Between a small motor and a pull-off centrifuge rotor sits this coupling, running at 7000 rpm with 15 N mm of torque. The motor's front face is the datum. Its shaft is 3.175 mm across and ends at 12 mm, the last 0.7 mm tapering to 2.575 mm; a bearing boss stands up 2.8 mm. A rubber collar surrounds the shaft, its mouth 11 mm wide inside, 12.6 mm outside and 6.7 mm up; drips must not fall into it, and the drive can sink by 1 mm. The rotor's socket has its mouth at 9.5 mm: a cone 8.5 mm wide there, narrowing at 15° per side, then a 6.5 mm bore that narrows to 5.1 mm and ends at 21.3 mm, and in it, from about 16 mm, two pointed dogs with a 2.5 mm gap. Two sprung 0.8 mm wires in the rotor, 5.6 mm apart inside and 13.8 mm up, must hold it down yet let it go by hand. Order quantity is 20,000 a year.

Any runout here becomes vibration, so bore and cone are turned in one chucking. Free-cutting brass suits that, and nickel plating protects it from wet rotors.

The bore is 3.15 mm across and 4.5 mm long, a press fit of 0.025 mm. A 3.2 mm guide in front of it starts the shaft straight, and the bore's floor sets the height.

The cone centres the rotor without play. Above it a 4.9 mm groove rises at 35° to a 6.4 mm ridge; the wires press on that slope and pull the rotor down, and a firm pull cams them over it. Two milled flats leave a 2.4 mm blade for the dogs, with a 45° roof so that it never meets them flat.

Below the cone a 13 mm slinger covers the collar's mouth. It sits 1.4 mm above it, more than the drive can sink.

CAD program (CadQuery, mm):

```python
"""Hub. Pressed on, with an anvil under the shaft's rear end, until the shaft meets the bore's floor. The origin is in the mouth of the rotor's socket, 9.5 mm above the motor's front face."""

from math import radians, tan
import cadquery as cq

MOTOR_Z = 57
SHAFT_D = 3.175
SHAFT_L = 12
ROTOR_Z = 66.5
HUB_FOOT, HUB_TIP, HUB_DRILL, HUB_BORE, HUB_GUIDE, HUB_GUIDE_L = -5.5, 11.4, 3, SHAFT_D - 0.025, 3.2, 3
HUB_FLOOR = MOTOR_Z + SHAFT_L - ROTOR_Z
NECK_D, SLINGER_D, SLINGER_Z, SLINGER_T = 6.5, 13, -0.5, 0.9
CONE_D, CONE_H, CONE_ANGLE = 8.5, 3.4, 15
GROOVE_D, RIDGE_D, RIDGE_Z, FLANK_ANGLE, TIP_D, BLADE_Z, BLADE_T = 4.9, 6.4, 5, 35, 5, 6.5, 2.4
SIDES = (-1, 1)


def cone_r(z):
    return CONE_D / 2 - z * tan(radians(CONE_ANGLE))


HUB = [(NECK_D / 2, HUB_FOOT), (NECK_D / 2, SLINGER_Z - SLINGER_T), (SLINGER_D / 2, SLINGER_Z - SLINGER_T), (SLINGER_D / 2, SLINGER_Z),
       (cone_r(SLINGER_Z), SLINGER_Z), (cone_r(CONE_H), CONE_H), (GROOVE_D / 2, CONE_H), (GROOVE_D / 2, RIDGE_Z - (RIDGE_D - GROOVE_D) / 2 / tan(radians(FLANK_ANGLE))),
       (RIDGE_D / 2, RIDGE_Z), (RIDGE_D / 2, RIDGE_Z + 0.2), (TIP_D / 2, BLADE_Z), (TIP_D / 2, HUB_TIP)]  # neck, slinger over the collar's mouth, cone, groove, ridge and tip

reamed, guided = HUB_FLOOR - 0.5, HUB_FOOT + HUB_GUIDE_L
hub = (
    cq.Workplane("XZ")
    .polyline([*HUB, (0, HUB_TIP), (0, HUB_FLOOR), (HUB_DRILL / 2, HUB_FLOOR), (HUB_DRILL / 2, reamed), (HUB_BORE / 2, reamed), (HUB_BORE / 2, guided), (HUB_GUIDE / 2, guided),
               (HUB_GUIDE / 2, HUB_FOOT + 0.3), (HUB_GUIDE / 2 + 0.3, HUB_FOOT)])
    .close()
    .revolve(360, (0, 0, 0), (0, 1, 0))
)
# two flats leave a blade with a roof of 45 degrees
for side in SIDES:
    flat = (
        cq.Workplane("YZ")
        .polyline([(side * y, z) for y, z in ((TIP_D, BLADE_Z), (BLADE_T / 2, BLADE_Z), (BLADE_T / 2, HUB_TIP - BLADE_T / 2), (-1, HUB_TIP + 1), (TIP_D, HUB_TIP + 1))])
        .close()
        .extrude(TIP_D, both=True)
    )
    hub = hub.cut(flat)

result = hub
```
